Grippers for loads of up to 550 kg bolt to the end of a palletising robot. This part joins them to the last reducer.

The gripper side is ISO 9409-1-200-12-M16: twelve M16 on a 200 circle, a 12 mm dowel hole on the same circle, and a centring bore of 125, 8 deep. From the reducer's output face, looking down: spigot 90 x 4; twelve M12 threads 20 deep on a 152 circle, in three evenly spaced groups of four, with steps of 18 degrees within a group; and a hole of 8.5, 11 deep, for an 8 mm dowel, on a 116 circle in line with the middle of one group. A loose cable tube of 39 mm bore hangs in the spigot; its collar, 60 across and 4 thick, lies against the spigot's end and must be kept from dropping. The reducer's oil drain, on the 152 circle, lies midway between two groups, 60 degrees clockwise from the dowel's hole as seen from below; its plug has a head of 17 and is to be reached without removing your part. Screw heads of the fixed case begin 126.5 mm from the axis and need a key from below.

Peak torque is 5.5 kN m. 300 a year, in dust and hose water.

Everything here is round about one axis, so I turn it from C45, drill it and blacken it. C45 gives the M16 threads enough strength for grippers that are changed often; they run through the full 25 mm.

The rim is 250 across: 17 mm of metal outside the M16 threads, and still inside the case's screw heads, so a key passes. Twelve M12 screws hold the part, their heads sunk 13 deep below the gripper's face. The peak asks 5500 / 0.076 = 72 kN of friction; at about 70 kN each and 0.12 they give 101.

On top a pocket of 90 takes the spigot. A smaller step below it shuts the tube's collar in with 0.3 of play, which saves screws there. The hole for the lines is 41, just wider than the tube's bore. A 20 mm hole stands under the drain. An 8 mm dowel hole fixes the angle, and a small dimple in the rim is the mark for setting zero.

CAD program (build123d, mm):

```python
"""Tool flange. The reducer's output face is at z = -241, the gripper's face at z = -266."""

import math
from dataclasses import dataclass, replace
from build123d import *

LEAD_IN = 1
SEAT_PLAY = 0.04
END_FLOAT = 0.3  # of the cable tube's collar, endwise
PITCH = {3: 0.5, 4: 0.7, 5: 0.8, 6: 1, 8: 1.25, 10: 1.5, 12: 1.75, 16: 2, 20: 2.5, 24: 3}
TAP_DRILL = {3: 2.5, 4: 3.3, 5: 4.2, 6: 5, 8: 6.8, 10: 8.5, 12: 10.2, 16: 14, 20: 17.5, 24: 21}
CLEARANCE = {3: 3.4, 4: 4.5, 5: 5.5, 6: 6.6, 8: 9, 10: 11, 12: 13.5, 16: 17.5, 20: 22, 24: 25}
POINT = 0.3  # a drill's point, in diameters
DOWELS = {6: 16, 8: 20, 16: 40, 20: 40}  # ISO 8734: diameter and length; half stands in each piece


@dataclass(frozen=True)
class Holes:
    """Like holes in one face; the face's z points out of the metal."""
    face: Plane
    spots: list
    d: float
    depth: float
    pitch: float = 0  # tapped
    through: bool = True
    reamed: bool = False
    sink: tuple = ()  # counterbore: diameter, depth
    bevel: float = 0  # countersink's diameter

    @property
    def core(self):
        return TAP_DRILL[self.d] if self.pitch and self.pitch == PITCH.get(self.d) else self.d - self.pitch

    @property
    def drilled(self):
        return self.depth + (0 if self.through else 3 * self.pitch)

    def places(self, lift=0):
        """Where the screws' heads bear."""
        return [self.face.location * Pos(x, y, lift - (self.sink[1] if self.sink else 0)) for x, y in self.spots]

    def threads(self):
        return [{"male": False, "d": self.d, "pitch": self.pitch, "from": tuple(p.position), "to": tuple((p * Pos(0, 0, -self.depth)).position)} for p in self.places()]


def clear(face, spots, m, depth, sink=()):
    return Holes(face, spots, CLEARANCE[m], depth, sink=sink)


def tapped(face, spots, m, depth, through=False, pitch=None):
    return Holes(face, spots, m, depth, pitch or PITCH[m], through)


def dowelled(face, spots, d=8):
    return Holes(face, spots, d, DOWELS[d] / 2 + 1, through=False, reamed=True)


def meeting(h, frame=Plane.XY):
    """The holes that meet h in the next piece, in which h's own piece stands at frame."""
    return replace(h, face=flipped(Plane(frame.location * h.face.location)), spots=[(x, -y) for x, y in h.spots])


def polar(r, angle):
    return r * math.cos(math.radians(angle)), r * math.sin(math.radians(angle))


def ring(r, count, start=0):
    return [polar(r, start + k * 360 / count) for k in range(count)]


def up(z, x=0, y=0):
    return Plane((x, y, z), (1, 0, 0), (0, 0, 1))


def down(z, x=0, y=0):
    return Plane((x, y, z), (1, 0, 0), (0, 0, -1))


def flipped(plane):
    return Plane(plane.origin, plane.x_dir, -plane.z_dir)


@dataclass(frozen=True)
class Reducer:
    """A two-stage cycloidal reducer about z, its planets toward +z."""
    name: str
    kind: str
    rated: int  # N m
    faces: tuple  # z of the carrier's plain face and of the hold flange's
    case: tuple  # z from, z to, radius under the flange, radius above it
    flange: tuple  # z from, z to, radius
    bolts: tuple  # case: circle's radius, count, thread, first angle
    output: tuple  # carrier: circle's radius, thread, depth, angles between two cranks
    ring: tuple  # pins: circle's radius, pin's radius, throw of the cranks
    discs: tuple  # z from, width
    bearing: tuple  # main bearings: section, width, and how far they are let into the case
    seal: tuple  # z from, z to, lip's radius, seat's radius
    gears: tuple  # module, sun's teeth, planet's teeth
    planets: tuple  # z from, z to
    bore: float  # radius through the carrier
    pilot: float  # radius of the carrier's spigot
    dowel: float  # radius at which a dowel clocks the carrier
    hollow: bool = False

    @property
    def core(self):
        """The carrier's radius inside the main bearings."""
        return self.ring[0] + self.bearing[2] - self.bearing[0]

    @property
    def peak(self):
        """At start and stop."""
        return 2.5 * self.rated

    @property
    def bought(self):
        return f"cycloidal reducer, {self.kind}, ratio {self.ratio:.1f}, {self.rated} N m, {self.peak:g} N m peak"

    @property
    def cranks(self):
        return self.gears[0] * (self.gears[1] + self.gears[2]) / 2

    @property
    def held(self):
        """Where the hold flange begins."""
        return self.discs[0] + 2 * (self.discs[1] + DISC_GAP)

    @property
    def ratio(self):
        """Turns of the sun for one of the joint, as its motor sees them: a hollow unit's motor stands on the case."""
        return PINS * self.gears[2] / self.gears[1] + self.hollow

    def case_spots(self):
        return ring(self.bolts[0], self.bolts[1], self.bolts[3])

    def output_spots(self):
        return [polar(self.output[0], a + k) for k in THIRDS for a in self.output[3]]


PINS, DISC_GAP, THIRDS = 52, 2, (0, 120, 240)
SPIGOT_HIGH = 4
R6 = Reducer("Reducer 6", "hollow", 2200, (-241, -157), (-235, -155, 142, 122), (-216, -161, 142), (133, 24, 8, 7.5), (76, 12, 20, (33, 51, 69, 87)),
             (112, 3.5, 1.5), (-213, 15), (9, 12, 0), (-235, -227, 112, 120), (1.5, 57, 39), (-155, -141), 22.5, 45, 58, True)
DRAIN_6 = polar(R6.output[0], 120)
TUBE_6 = (19.5, 30, 4, -62, 1.5)
TOOL_Z, TOOL_R, TOOL_RIM, TOOL_COLLAR = -266, 125, 12, (116, 7)
TOOL_CIRCLE, TOOL_BORE, TOOL_DOWEL = 200, (125, 8), 12  # ISO 9409-1-200-12-M16


def broken(profile):
    """The corners of a profile; one given as (r, z, c) is chamfered by c."""
    points = []
    for k, p in enumerate(profile):
        for other in (profile[k - 1], profile[(k + 1) % len(profile)]) if len(p) > 2 else (None,):
            share = p[2] / math.dist(p[:2], other[:2]) if other else 0
            points.append((p[0] + share * (other[0] - p[0]), p[1] + share * (other[1] - p[1])) if other else p)
    return points


def sketch(points, plane=Plane.XY, radius=0):
    """A polygon on a plane, its corners rounded if asked."""
    face = Face(Wire.make_polygon(points))
    return plane * (face.fillet_2d(radius, face.vertices()) if radius else face)


def spin(profile, plane=Plane.XY, mode=Mode.ADD, cast=False):
    """Revolves (radius, height) points about a plane's z. A third number is a chamfer, or on a casting a radius."""
    section = sketch([p[:2] for p in profile] if cast else broken(profile))
    for r, z, radius in [p for p in profile if cast and len(p) > 2]:
        section = section.fillet_2d(radius, [section.vertices().sort_by_distance((r, z, 0))[0]])
    revolve(Plane(plane.origin, plane.x_dir, -plane.y_dir) * section, Axis(plane.origin, plane.z_dir), mode=mode)


def cut(*shapes):
    add(list(shapes), mode=Mode.SUBTRACT)


def drill(*groups):
    """Threads are plain, at their major diameter."""
    for h in groups:
        r, core = h.d / 2, h.core / 2
        profile = [(0, 1), *([(h.sink[0] / 2, 1), (h.sink[0] / 2, -h.sink[1]), (r, -h.sink[1])] if h.sink else [(h.bevel / 2 + 1, 1), (r, r - h.bevel / 2)] if h.bevel else [(r, 1)])]
        if h.through:
            profile += [(r, -h.depth - 1), (0, -h.depth - 1)]
        else:
            profile += [(r, -h.depth), *([(core, -h.depth), (core, -h.drilled)] if h.pitch else []), (0, -h.drilled - POINT * h.core)]
        tool = Solid.revolve(sketch(profile, Plane.XZ), 360, Axis.Z)
        cut(*[h.face.location * Pos(x, y) * tool for x, y in h.spots])


def plain_dowel(u):
    """No anvil gets behind a carrier or a hold flange: their dowels are pressed into the pieces that are screwed to them."""
    return dowelled(down(u.faces[0]), [polar(u.dowel, -60) if u is R6 else (u.output[0], 0)])


def spigot_seat(r, depth):
    return r + SEAT_PLAY / 2, depth


TOOL_THICK = R6.faces[0] - TOOL_Z
TOOL_SCREWS = clear(down(TOOL_Z), R6.output_spots(), R6.output[1], TOOL_THICK, (20, 13))
TOOL_HOLES = [TOOL_SCREWS, tapped(down(TOOL_Z), ring(TOOL_CIRCLE / 2, 12, 15), 16, TOOL_THICK, True), Holes(down(TOOL_Z), [(TOOL_CIRCLE / 2, 0)], TOOL_DOWEL, TOOL_THICK, reamed=True)]
TOOL_WINDOW, TOOL_CLOCK = Holes(up(R6.faces[0]), [DRAIN_6], 20, TOOL_THICK), meeting(plain_dowel(R6))  # the first for the drain of reducer 6
TOOL_MARK = Holes(Plane((0, TOOL_R, TOOL_Z + TOOL_RIM / 2), (1, 0, 0), (0, 1, 0)), [(0, 0)], 3, 1, through=False)  # for mastering
TOOL_OUTSIDE = [(TOOL_R, TOOL_Z, 1.5), (TOOL_R, TOOL_Z + TOOL_RIM, 1.5), (R6.seal[2], TOOL_Z + TOOL_RIM), (R6.seal[2], R6.faces[0] - TOOL_COLLAR[1]), (TOOL_COLLAR[0], R6.faces[0] - TOOL_COLLAR[1]), (TOOL_COLLAR[0], R6.faces[0], LEAD_IN)]
TOOL_POCKET, COLLAR_Z = spigot_seat(R6.pilot, R6.faces[0] - SPIGOT_HIGH - 1), R6.faces[0] - SPIGOT_HIGH - TUBE_6[2] - END_FLOAT  # the flange shuts the tube's collar in
TOOL_INSIDE = [(TOOL_POCKET[0], R6.faces[0], LEAD_IN), TOOL_POCKET, (TUBE_6[1] + 1, TOOL_POCKET[1]), (TUBE_6[1] + 1, COLLAR_Z), (TUBE_6[0] + 1, COLLAR_Z), (TUBE_6[0] + 1, TOOL_Z + TOOL_BORE[1]),
               (TOOL_BORE[0] / 2, TOOL_Z + TOOL_BORE[1]), (TOOL_BORE[0] / 2, TOOL_Z, LEAD_IN)]

with BuildPart() as flange:
    spin(TOOL_OUTSIDE + TOOL_INSIDE)
    drill(*TOOL_HOLES, TOOL_WINDOW, TOOL_CLOCK, TOOL_MARK)

result = flange.part
```
